A drone's landing leg is a thin tube whose upper end is held between two flat cheeks. This piece fills the space between them and grips the tube.

Datum: the leg's axis, 238 mm up from the skid.
- Tube: 16 mm outside, 0.75 mm wall, laminate.
- Cheeks: inner faces 9.5 mm to each side of the axis. Two M2.5 bolts cross cheeks and tube, 8 mm above and below the datum, through 2.7 mm holes.
- A 9 x 28 mm window in each cheek, centred about 13 mm off the leg's axis, gives access for a key.
- Load: 33 N across the leg, parallel to the cheeks, at the skid.
- The leg must not rattle, and the bolts must not crush it.
- 600 a year, outdoors.

Bolts in 2.7 mm holes leave play, and tightening them on a 0.75 mm wall could crush it. So the tube gets a close collar that clamps it all round, and the bolts pull the cheeks against the collar's own flat pads, 19 mm apart.

The collar alone does not spare the tube. The slit lets the collar close under the bolts, and only its back wall resists, 8.6 mm from their line: 24 x 1.2 mm of 6061 yields there at under 100 N a bolt, while a tightened M2.5 pulls over 1000 N. The rest lands on the tube. So the leg tube's designer is asked for a further piece, a 6061 plug inside the tube, level with the collar: 24 mm long, turned to 14.45 mm to slide closely in the 14.5 mm bore, and cross-drilled 2.7 mm for both bolts. They then squeeze the wall between pad and plug and cannot flatten it. The plug slides in from the tube's upper end, the bolts hold it there, and it adds about 10 g to the leg. It is not drawn yet, and the program below builds the collar only. Until the plug is in the leg, the need to spare the tube is missed, and the bolts must not be tightened.

The collar is 24 mm long, enough for both bolts, with a 16.05 mm bore and a wall of about 1.2 mm. A 1 mm slit runs its full length on one side. Two ears stand out there, drawn together by an M2 screw 14.5 mm from the axis, where the cheeks' window lets a key in. The screw passes freely through one ear and threads into the other.

Thin walls, a true bore and a slit suit 6061, milled from three sides and anodised. The ears join the ring in 3.2 mm radii, which a 6 mm cutter leaves.

CAD program (CadQuery, mm):

```python
"""Leg holder. A slit collar between the cheeks: the screw in its ears clamps the leg, and two bolts pass through all."""

from math import acos, atan2, cos, hypot, sin
import cadquery as cq

LEG_D = 16
SOCKET_PLAY = 0.05
EDGE_BREAK = 0.3
CLEAR = {2: 2.2, 2.5: 2.7, 3: 3.2}
SCREW = 2.5
SMALL_SCREW = 2
CORNER_R = 3.2  # inside corners that a 6 mm cutter leaves
LEG_SEAT_D = LEG_D + SOCKET_PLAY
HOLDER_L = 24
HOLDER_D = 18.5
HOLDER_PAD_W = 6
LEG_BOLT_PITCH = 16
HOLDER_EAR_L, HOLDER_EAR_W, HOLDER_EAR_REACH = 12, 7, 20
HOLDER_SLIT, HOLDER_SCREW_AT = 1, 14.5
CHEEK_GAP = 19


def holder_ring():
    """A ring whose flanks run out to a flat pad for each cheek."""
    radius, x, y = HOLDER_D / 2, CHEEK_GAP / 2, HOLDER_PAD_W / 2
    angle = atan2(y, x) + acos(radius / hypot(x, y))
    flank = (radius * cos(angle), radius * sin(angle))
    return (
        cq.Workplane("XY")
        .moveTo(flank[0], -flank[1])
        .lineTo(x, -y)
        .lineTo(x, y)
        .lineTo(*flank)
        .threePointArc((0, radius), (-flank[0], flank[1]))
        .lineTo(-x, y)
        .lineTo(-x, -y)
        .lineTo(-flank[0], -flank[1])
        .threePointArc((0, -radius), (flank[0], -flank[1]))
        .close()
    )


def holder_section():
    ear = cq.Workplane("XY").box(HOLDER_EAR_W, HOLDER_EAR_REACH, HOLDER_EAR_L, centered=(True, False, True))
    root_y = (HOLDER_D**2 - HOLDER_EAR_W**2) ** 0.5 / 2
    roots = cq.selectors.BoxSelector(
        (-HOLDER_EAR_W / 2 - 0.1, root_y - 0.1, -1), (HOLDER_EAR_W / 2 + 0.1, root_y + 0.1, 1)
    )
    return (
        holder_ring()
        .extrude(HOLDER_EAR_L / 2, both=True)
        .union(ear)
        .edges("|Z")
        .edges(roots)
        .fillet(CORNER_R)
    )


bore = LEG_SEAT_D / 2
slit = cq.Workplane("XY").box(HOLDER_SLIT, HOLDER_EAR_REACH, HOLDER_L, centered=(True, False, True))
holder = (
    holder_ring()
    .extrude(HOLDER_L / 2, both=True)
    .union(holder_section())
    .faces("<Z")
    .workplane()
    .cskHole(2 * bore, 2 * (bore + EDGE_BREAK), 90)
    .cut(slit)
    .copyWorkplane(cq.Workplane("YZ", origin=(CHEEK_GAP / 2, 0, 0)))
    .pushPoints([(0, -LEG_BOLT_PITCH / 2), (0, LEG_BOLT_PITCH / 2)])
    .hole(CLEAR[SCREW])
    .copyWorkplane(cq.Workplane("YZ", origin=(CHEEK_GAP / 2, 0, 0)))
    .pushPoints([(HOLDER_SCREW_AT, 0)])
    .cboreHole(SMALL_SCREW, CLEAR[SMALL_SCREW], CHEEK_GAP / 2)
)

result = holder
```
